Please design the driving pulley for a robot's wrist-bend axis. It turns a 30-groove pulley 354 mm away through an HTD belt of 8 mm pitch, 20 mm wide and 936 mm long; the belt stage must reduce 30:27.

Measure from the motor's mounting face. A plate covers the first 8 mm. The 19 mm shaft has a 24 mm collar up to 10 mm and ends at 45 mm, with an M6 thread in its tip and a 6 × 6 × 28 key from 14 to 42 mm. The belt's centre runs at 35 mm. A flat disc, 84 mm across, is drawn against the pulley's front at 46 mm by the M6 screw and guards that side of the belt.

Peak torque is 24 N m in both directions, at up to 3,000 rpm. The room is dry and covered. We build 300 a year.

A 30:27 reduction needs 27 grooves, which gives a pitch radius of 34.4 mm and a belt pull of 24 / 0.0344 = 700 N. The key presses on the hub with 24 / 0.0095 / (22 × 2.5) = 46 MPa, which 7075-T6 bears, so the pulley can be light.

It is turned in one piece with its rear flange, 84 mm across and 3 mm thick. The front stays open: an end mill can cut each groove along the axis as far as the flange, and the belt slides on from there. The toothed face is 22 mm wide for the 20 mm belt.

A 32 mm hub reaches back to the shaft's collar. The whole pulley is 36 mm long, so its front stands 1 mm past the shaft's end and the disc clamps the pulley, not the shaft. The keyway is broached right through.

The model, in build123d:

```python
"""Motor pulley. z = 0 is its front, 46 mm from the motor's mounting face; the hub reaches back toward the motor, to z = -36."""

from math import atan2, cos, degrees, hypot, pi, radians, sin, sqrt
from typing import NamedTuple
from build123d import *

LEAD = 0.5
KEYS = {19: (6, 6, 3.5), 22: (6, 6, 3.5), 35: (10, 8, 5)}  # DIN 6885 by shaft: width, height, depth in the shaft


class Motor(NamedTuple):
    """AC servo with brake and encoder. The shaft points to +z from the flange's face, the sockets to +x."""
    side: float
    flange: float
    ends: tuple  # where stator, brake and encoder cap end
    cap: float
    spigot: float
    circle: float
    screw: int
    shaft: int
    shaft_l: float
    tip_screw: int
    key: tuple  # from, to
    sockets: tuple  # power, encoder: x and z of the mouth, diameter


BEND = Motor(110, 12, (150, 200, 235), 76, 95, 130, 8, 19, 45, 6, (14, 42), ((72, -180, 20), (72, -217, 20)))
BELT_PITCH = 8
BELT_LINE = 0.686
PULLEY_TEETH = (27, 30)
PULLEY_W = 22
PULLEY_FLANGE_R = 42
PULLEY_FLANGE_T = 3
PULLEY_HUB_R = 16
PULLEY_L = (36, 38)
GAP_R, GAP_DEPTH, GAP_FLANK, GAP_TIP_R = 2.65, 3.6, 7, 1  # pulley groove H8M of ISO 13050
X = Vector(1, 0, 0)
Z = Vector(0, 0, 1)
CUT = Mode.SUBTRACT


def polar(r, angle):
    return r * cos(radians(angle)), r * sin(radians(angle))


HOME = Location()


def chamfered(points):
    """The corners with each chamfer written out as two."""
    out = []
    for k, p in enumerate(points):
        if len(p) > 2 and p[2] < 0:
            for q in (points[k - 1], points[(k + 1) % len(points)]):
                share = -p[2] / hypot(q[0] - p[0], q[1] - p[1])
                out.append((p[0] + (q[0] - p[0]) * share, p[1] + (q[1] - p[1]) * share))
        else:
            out.append(p)
    return out


def outline(points):
    points = chamfered(points)
    if sum(a[0] * b[1] - a[1] * b[0] for a, b in zip(points, points[1:] + points[:1])) < 0:
        points = points[::-1]
    with BuildSketch() as sketch:
        Polygon(*[p[:2] for p in points], align=None)
        for p in points:
            if len(p) > 2:
                fillet(sketch.vertices().sort_by_distance((p[0], p[1], 0))[0], p[2])
    return sketch.sketch


def oblong(u, v, r=0):
    """A rectangle from u[0] to u[1] and v[0] to v[1]; a single number is a width about the middle."""
    u, v = [w if isinstance(w, tuple) else (-w / 2, w / 2) for w in (u, v)]
    return [(a, b, r) if r else (a, b) for a, b in ((u[0], v[0]), (u[1], v[0]), (u[1], v[1]), (u[0], v[1]))]


def prism(axis, shape, start, end, mode=Mode.ADD, edge=0, taper=0, at=HOME):
    """Extrudes an outline along an axis: (y, z) along x, (x, z) along y, (x, y) along z. edge rounds its rims."""
    plane = {"x": Plane.YZ.offset(start), "y": Plane.XZ.offset(-start), "z": Plane.XY.offset(start)}[axis]
    with BuildPart() as feature:
        extrude(outline(shape) if isinstance(shape, list) else shape, abs(end - start), dir=Z, taper=taper)
        if edge:
            fillet(feature.faces().filter_by(Plane.XY).edges(), edge)
        if (end > start) == (axis == "y"):
            mirror(about=Plane.XY, mode=Mode.REPLACE)
    add(at * plane.location * feature.part, mode=mode)


def turned(section, at=HOME, mode=Mode.ADD):
    with BuildPart() as feature:
        revolve(Plane.XZ * outline(section), Axis.Z)
    add(at * feature.part, mode=mode)


def keyway_to(shaft):
    """How far the hub's keyway reaches from the axis."""
    return shaft / 2 + KEYS[shaft][1] - KEYS[shaft][2] + 0.3


def keyway(shaft, z0, z1):
    prism("z", oblong((0, keyway_to(shaft)), KEYS[shaft][0]), z0, z1, CUT)


def pulley_r(count):
    return round(count * BELT_PITCH / (2 * pi) - BELT_LINE, 2)


def pulley_section(k):
    r, back, bore = pulley_r(PULLEY_TEETH[k]), -PULLEY_W - PULLEY_FLANGE_T, BEND.shaft / 2
    return [(bore, -PULLEY_L[k], -LEAD), (PULLEY_HUB_R, -PULLEY_L[k], -LEAD), (PULLEY_HUB_R, back), (PULLEY_FLANGE_R, back), (PULLEY_FLANGE_R, -PULLEY_W, -1), (r, -PULLEY_W), (r, 0), (bore, 0, -LEAD)]


def gap_flank(count, cutter=0):
    """One side of a groove on +x, as start, middle and end of its root arc and of its tip arc; with cutter, the path of a cutter of that radius."""
    r, flank = pulley_r(count), radians(GAP_FLANK)
    root = Vector(r - GAP_DEPTH + GAP_R, 0)
    straight = sqrt((r - GAP_TIP_R) ** 2 - (GAP_R + GAP_TIP_R - root.X * sin(flank)) ** 2) - root.X * cos(flank)
    tip = root + polar(GAP_R + GAP_TIP_R, 90 + GAP_FLANK) + polar(straight, GAP_FLANK)
    return ([root + polar(GAP_R - cutter, a) for a in (180, 135, 90 + GAP_FLANK)],
            [tip + polar(GAP_TIP_R + cutter, a) for a in (GAP_FLANK - 90, -45, degrees(atan2(tip.Y, tip.X)))])


def tooth_gap(count):
    root, tip = gap_flank(count)
    with BuildSketch() as sketch:
        with BuildLine():
            ThreePointArc(*root)
            Line(root[2], tip[0])
            ThreePointArc(*tip)
            Polyline(tip[2], tip[2] + X, (tip[2].X + 1, 0))
            mirror(about=Plane.XZ)
        make_face()
    return sketch.sketch


k = 0

with BuildPart() as part:
    turned(pulley_section(k))
    with BuildSketch():
        with PolarLocations(0, PULLEY_TEETH[k]):
            add(tooth_gap(PULLEY_TEETH[k]))
    extrude(amount=PULLEY_W, dir=-Z, mode=CUT)
    keyway(BEND.shaft, -PULLEY_L[k], 0)

result = part.part
```
